The deck of a press loader's moving saddle; it carries the arm's roll drive. 300 a year, in oil mist.

Datum: saddle's centre line, 28 behind its front end; x across, y to the rear, in mm.
- Saddle: 156 long, bearing on two cheeks from x = ±45 outwards. M5 threads at (±50, 62 and 122).
- Roll housing on top: M5 screws at (±50, −20, 3 and 42) and 6 mm dowels at (±50, 29), all reaching the saddle.
- Belt clamp screws below, reached by key at (±18, 32 and 68).
- On top: roll stop, M5 at (0, −107), taking 1.45 kN sideways 11 above the deck; chain bracket, M4 at (−47, −99 and −81); valves, M4 at (±36, 96); circuit board, M3 at (±35, 140 and 176).
- Cover: 113 wide inside, M4 screws from the sides at y = −12 and 180, 6 below the deck's top.

Everything on top bolts to one flat face, so the part is a flat plate: 6061, laser cut, then drilled and tapped in a jig. The two dowel holes wait: they are drilled 5.8 and reamed to 6 through housing, plate and saddle screwed together; made apart, the three would not line up for a tight pin. The model still has them in the plate, already at 6 mm. No milling is needed.

It measures 112.4 × 302 × 12 mm. The width nearly fills the cover, whose side screws enter the edge; at 12 mm thick, an M4 thread has 4 mm of metal above and below it. At the full 113 the plate would have no gap in the cover, and paint and welding can make the cover tighter still. A width of 112.4 leaves 0.3 on each side; the screws draw the sheet in. The length runs from y = −112, just past the roll stop's thread, to y = 190, behind the circuit board.

The roll housing's screws and dowels pass straight through into the saddle. The arm's moment therefore clamps the plate between two stiff parts and does not hang on threads in it. Once the axis's lid is slid out, four 10 mm holes let a key reach the belt clamp without taking the deck off. The stop has a thread through the full 12 mm.

The model, in OpenSCAD:

```openscad
// Saddle plate.

$fn = 96;
eps = 0.01;

function pm(a) = [-a, a];
function grid(us, vs) = [for (u = us, v = vs) [u, v]];
function shifted(points, du = 0, dv = 0) = [for (p = points) p + [du, dv]];

PITCH = [[3, 0.5], [4, 0.7]];
CLEARANCE = 5.5;  // for M5

ROLL_OUTPUT_Z = 46;
ROOT_Y = -104;
SADDLE_Y = 50;
CLAMP_SCREWS = grid(pm(18), pm(18));
DECK_T = 12;
DECK_W = 112.4;  // the cover is 113 inside, and slides on with 0.3 on each side
DECK_Y = [-112, 190];
DECK_R = 3;
DECK_SCREWS = grid(pm(50), [62, 122]);
CHAIN_PLATE_SCREWS = grid([-47], [-99, -81]);
ROLL_SEAT_Y = ROOT_Y + ROLL_OUTPUT_Z;
HOUSING_SCREWS = grid(pm(50), [38, 61, 100]);
HOUSING_DOWELS = grid(pm(50), [87]);
ROLL_BUFFER_Y = -107;
VALVE_Y = 96;
VALVE_SCREWS = grid(pm(36), [0]);
ARM_BOARD_Y = 158;
ARM_BOARD_SCREWS = grid(pm(35), pm(18));
REAR_SCREW_Y = [-12, 180];

// Holes of diameter d through the deck.
module through(d, spots) {
    for (spot = spots)
        translate([spot.x, spot.y, -eps])
            cylinder(d = d, h = DECK_T + 2 * eps);
}

// A blind tapped hole, down from the origin, with its pilot and drill point.
module tapped(d, depth) {
    pitch = lookup(d, PITCH);
    drill = d - pitch;
    drill_depth = depth + 2 * pitch;
    rotate_extrude()
        polygon([
            [0, eps], [d / 2, eps], [d / 2, -depth],
            [drill / 2, -depth], [drill / 2, -drill_depth],
            [0, -drill_depth - drill / 2 / tan(70)]
        ]);
}

module deck() {
    translate([0, (DECK_Y[0] + DECK_Y[1]) / 2, 0])
        linear_extrude(DECK_T)
            offset(r = DECK_R)
                square([DECK_W - 2 * DECK_R, DECK_Y[1] - DECK_Y[0] - 2 * DECK_R], center = true);
}

difference() {
    deck();

    through(CLEARANCE, DECK_SCREWS);
    through(10, shifted(CLAMP_SCREWS, 0, SADDLE_Y));  // to the belt clamp's screws
    through(CLEARANCE, shifted(HOUSING_SCREWS, 0, ROLL_SEAT_Y));
    through(6, shifted(HOUSING_DOWELS, 0, ROLL_SEAT_Y));
    through(4, concat(CHAIN_PLATE_SCREWS, shifted(VALVE_SCREWS, 0, VALVE_Y)));

    for (spot = shifted(ARM_BOARD_SCREWS, 0, ARM_BOARD_Y))
        translate([spot.x, spot.y, DECK_T])
            tapped(3, 8);

    through(5, [[0, ROLL_BUFFER_Y]]);

    // rear cover screws, in the two long edges
    for (side = [-1, 1], y = REAR_SCREW_Y)
        translate([side * DECK_W / 2, y, DECK_T / 2])
            rotate([0, side * 90, 0])
                tapped(4, 9);
}
```
